- Top plate of a counter-top food steamer. It joins the cabinet, the water tank and the seat for the food trays.
- Datum: centre of its top face.
- Tank: a flat rim 502 × 342 mm, corner radius 66, 1 mm thick, welded in flush with the top.
- Tray seat: a ring 553 × 408 mm outside and 8 mm wide, welded on top.
- Cabinet below: 600 × 450 mm outside, with 22 mm flanges turned inward against the deck's underside. Four 30 mm square legs, centred at x ±279, y ±204, also end there.
- Air slots in the back panel lie 11.5 to 16.5 mm below the datum and must be sheltered from drips.
- Load: about 250 N on the ring, and 130 N from tank and water.
- Hot condensate, salt, detergent.
- Room: 700 mm wide, 620 mm deep.
- 2,000 a year.

Spilt water has to leave this plate without running down the cabinet or into the air slots. The deck is therefore 620 × 470 mm, 10 mm beyond the cabinet all round, with edges turned down 23 mm. They end 6.5 mm below the slots.

It is 304 sheet, 1.2 mm thick, laser cut and folded, which needs no press tool of its own. The edges run on to close the corners, leaving 0.2 mm for a weld that is dressed smooth.

The opening is 502.4 × 342.4 mm with 66.2 mm corners: 0.2 mm round the tank's rim, close enough to butt weld and grind flush.

The sheet can stay thin because the ring's centre line stands only 3 to 5.5 mm inside the edges of the panel flanges. The trays' weight goes almost straight down into the cabinet.

The model, in CadQuery:

```python
"""Deck."""

import cadquery as cq

deck_w = 620
deck_d = 470
deck_edge = 23
deck_t = 1.2
corner_gap = 0.2  # the deck's corners are welded here, and dressed with its edges
tank_w = 470
tank_d = 310
tank_r = 50
tank_flange, weld_gap = 16, 0.2  # the flange lies flush in the deck's opening
UP = (True, True, False)


def channel(width, depth, t, length):
    """Sheet along Y with its face on z = 0 and both edges turned down, folded at an inner radius of one thickness."""
    base = cq.Workplane("XY", origin=(0, 0, -depth))
    inside = base.box(width - 2 * t, length, depth - t, centered=UP).edges("|Y and >Z").fillet(t)
    return base.box(width, length, depth, centered=UP).edges("|Y and >Z").fillet(2 * t).cut(inside)


opening = (tank_w + 2 * (tank_flange + weld_gap), tank_d + 2 * (tank_flange + weld_gap), tank_r + tank_flange + weld_gap)

t, zone = deck_t, 2 * deck_t
deck = channel(deck_w, deck_edge, t, deck_d - 2 * zone).union(
    channel(deck_d, deck_edge, t, deck_w - 2 * zone).rotate((0, 0, 0), (0, 0, 1), 90)
)

# the edges run on to close the corners
edge_base = cq.Workplane("XY", origin=(0, 0, -deck_edge))
deck = deck.union(
    edge_base.rarray(1, deck_d - t, 1, 2).box(deck_w, t, deck_edge - zone, centered=UP)
).union(
    edge_base.rarray(deck_w - t, 1, 2, 1).box(t, deck_d - 2 * (t + corner_gap), deck_edge - zone, centered=UP)
)

deck = deck.cut(
    cq.Workplane("XY").rect(opening[0], opening[1]).extrude(-t).edges("|Z").fillet(opening[2])
)

result = deck
```
